Closing a small round gearbox for a robot's side brush, this part also carries the 28 g motor and steadies the free ends of two gear pins; 400,000 are needed a year. From the centre of the gearbox, with heights from its rim, the bore is 44.4 mm across and the outside 47.1 mm, and two screw bosses, for 2.2 mm thread-forming screws, lie 25.4 mm out at ±45°. The motor's axis is at (0, 9.9), with a 6 mm boss, two M2 holes 17 mm apart and a pinion that hangs into the box; the 2 mm pins, 20 mm long to ISO 2338 and standing in blind holes, end 1 mm above the rim at (0, −9.9) and (9.9, 0), and their gears, 22.7 mm across, end 6.3 and 2.2 mm below it.

The motor's pinion must mesh with the gear at (9.9, 0), so the cover has to sit true to the pins. A spigot 44.1 mm across and 1.2 mm deep centres it in the box, and the pins enter bores of 2.05 mm with chamfered mouths.

The part is a nylon moulding: a disc 2 mm thick with two ears for the screws. Two posts, 6.1 and 2 mm long, reach down round the pins. They end 0.2 mm above the gears and so limit their end play. The pin bores stay closed by 0.9 mm at the top, which keeps the grease in. They end 1.6 mm above the rim, because a pin may be 0.5 mm over length and then reaches 1.5 mm; in a bore that ended at 1.1 mm it would hold the cover 0.4 mm off the rim. A pip over each bore, 3 mm across and 0.5 mm high on the outside, keeps the 0.9 mm above the pin, and leaves 0.6 mm at its own foot; the pip at (9.9, 0) clears the motor's 24.4 mm can by 0.3 mm.

The motor stands on the outside, centred by its boss in a 6.1 mm hole. Its screws go in from below, on a line square to the one toward the meshing gear. That puts them 16.4 mm from the gear's axis, clear of its 11.35 mm tip radius.

The model, in build123d:

```python
"""Brush gear cover. The gearbox's centre lies at x = 9.9, y = 0, and its rim at z = 40.3."""

import math
from collections import namedtuple
from build123d import *

Gear = namedtuple("Gear", "module teeth shift")
Motor = namedtuple("Motor", "can length shaft shaft_length boss boss_height screw_pitch thread rpm rated stall")
SIDES = (1, -1)  # the motor's screws, either side of its axis
THIN = 2
DRAFT = 1
GAP = 0.3  # clearance of the motor's screws in their holes
SMALL_BOSS = 5.4
SMALL_CLEAR = 2.5
PIN = 2
LEAD_IN = 0.4  # default chamfer; the pin bores have GEAR_COLLAR instead
PRESS = 0.05
GEAR_PLAY = 0.2
GEAR_COLLAR = 0.3
BRUSH_MOTOR = Motor(24.4, 18.4, 2, 8, 6, 1.2, 17, 2, 8000, 0.001, 0.0055)
PINION = Gear(0.5, 12, 0.3)
BRUSH_WHEEL = Gear(0.5, 44, -0.3)
BRUSH_CASE_R = 23.8
BRUSH_CASE_Z = 24
BRUSH_SEAM = 40.3
BRUSH_GEAR_WIDTH = 3.4
BRUSH_LEVEL = 4.1


def polar(radius, angle, centre=(0, 0)):
    return centre[0] + radius * math.cos(math.radians(angle)), centre[1] + radius * math.sin(math.radians(angle))


def bearing_of(start, end):
    return math.degrees(math.atan2(end[1] - start[1], end[0] - start[0]))


def apart(a, b):
    """Centre distance of two gears."""
    return a.module * (a.teeth + b.teeth) / 2


BRUSH_CENTRE = (apart(BRUSH_WHEEL, PINION) / math.sqrt(2), 0)
BRUSH_TRAIN = [polar(BRUSH_CENTRE[0], angle, BRUSH_CENTRE) for angle in (180, 270, 0, 90)]
BRUSH_COVER_SCREWS = [polar(BRUSH_CASE_R + 1.6, angle, BRUSH_CENTRE) for angle in (-45, 45)]
BRUSH_MOTOR_TURN = bearing_of(BRUSH_TRAIN[3], BRUSH_TRAIN[2]) - 90


def discs(diameter, *spots):
    with BuildSketch() as sketch:
        with Locations(*(spots or [(0, 0)])):
            Circle(diameter / 2)
    return sketch.sketch


def several(*outlines):
    return Sketch([face for outline in outlines for face in outline.faces()])


def pull(outline, start, end, draft=DRAFT, on=Plane.XY, mode=Mode.ADD):
    """Extrudes an outline from one level of a plane to another; its sides lean in by the draft."""
    way = on.z_dir * (end - start)
    faces = [face if face.normal_at().dot(way) > 0 else -face for face in (on.offset(start) * outline).faces()]
    return extrude(faces, abs(end - start), taper=draft, mode=mode)


def sink(outline, start, end, draft=DRAFT, on=Plane.XY):
    """A pocket or hole, widest at its start."""
    return pull(outline, start, end, draft, on, Mode.SUBTRACT)


def lead_in(diameter, spots, face, way, on=Plane.XY, size=LEAD_IN):
    """A chamfer at the mouths of bores that run this way from a face."""
    return sink(discs(diameter + 2 * size, *spots), face, face + way * size, 45, on)


def motor_seat(motor, at, turn, start, end, on):
    """The holes that centre a motor and take its two screws."""
    screws = [polar(side * motor.screw_pitch / 2, turn, at) for side in SIDES]
    sink(several(discs(motor.boss + 0.1, at), discs(motor.thread + GAP, *screws)), start, end, 0, on)


def brush_gear_top(level):
    return BRUSH_CASE_Z + THIN + GEAR_PLAY + GEAR_COLLAR + BRUSH_GEAR_WIDTH + level * BRUSH_LEVEL


_, second, first, motor = BRUSH_TRAIN
top = BRUSH_SEAM + THIN
with BuildPart() as cover:
    pull(discs(2 * BRUSH_CASE_R - 0.4, BRUSH_CENTRE), BRUSH_SEAM, top, 0)
    pull(discs(SMALL_BOSS, *BRUSH_COVER_SCREWS), BRUSH_SEAM, top, 0)
    spin_r = BRUSH_CASE_R - 1.75  # a spigot centres it in the case
    pull(discs(2 * spin_r, BRUSH_CENTRE), BRUSH_SEAM, BRUSH_SEAM - 1.2, 5)
    sink(discs(2 * spin_r - 2.4, BRUSH_CENTRE), BRUSH_SEAM - 1.2, BRUSH_SEAM, 0)
    for level, at in ((1, second), (2, first)):
        pull(discs(PIN + 2.4, at), BRUSH_SEAM, brush_gear_top(level) + GEAR_PLAY)
    pull(discs(PIN + 1, second, first), top, top + 0.5)  # pips keep the bores closed
    sink(discs(PIN + PRESS, second, first), BRUSH_CASE_Z, BRUSH_SEAM + 1.6, 0)  # room for a pin 0.5 over length
    for level, at in ((1, second), (2, first)):
        lead_in(PIN + PRESS, [at], brush_gear_top(level) + GEAR_PLAY, 1, size=GEAR_COLLAR)
    motor_seat(BRUSH_MOTOR, motor, BRUSH_MOTOR_TURN, BRUSH_SEAM - 1.2, top, Plane.XY)
    sink(discs(SMALL_CLEAR, *BRUSH_COVER_SCREWS), BRUSH_SEAM, top, 0)

result = cover.part
```
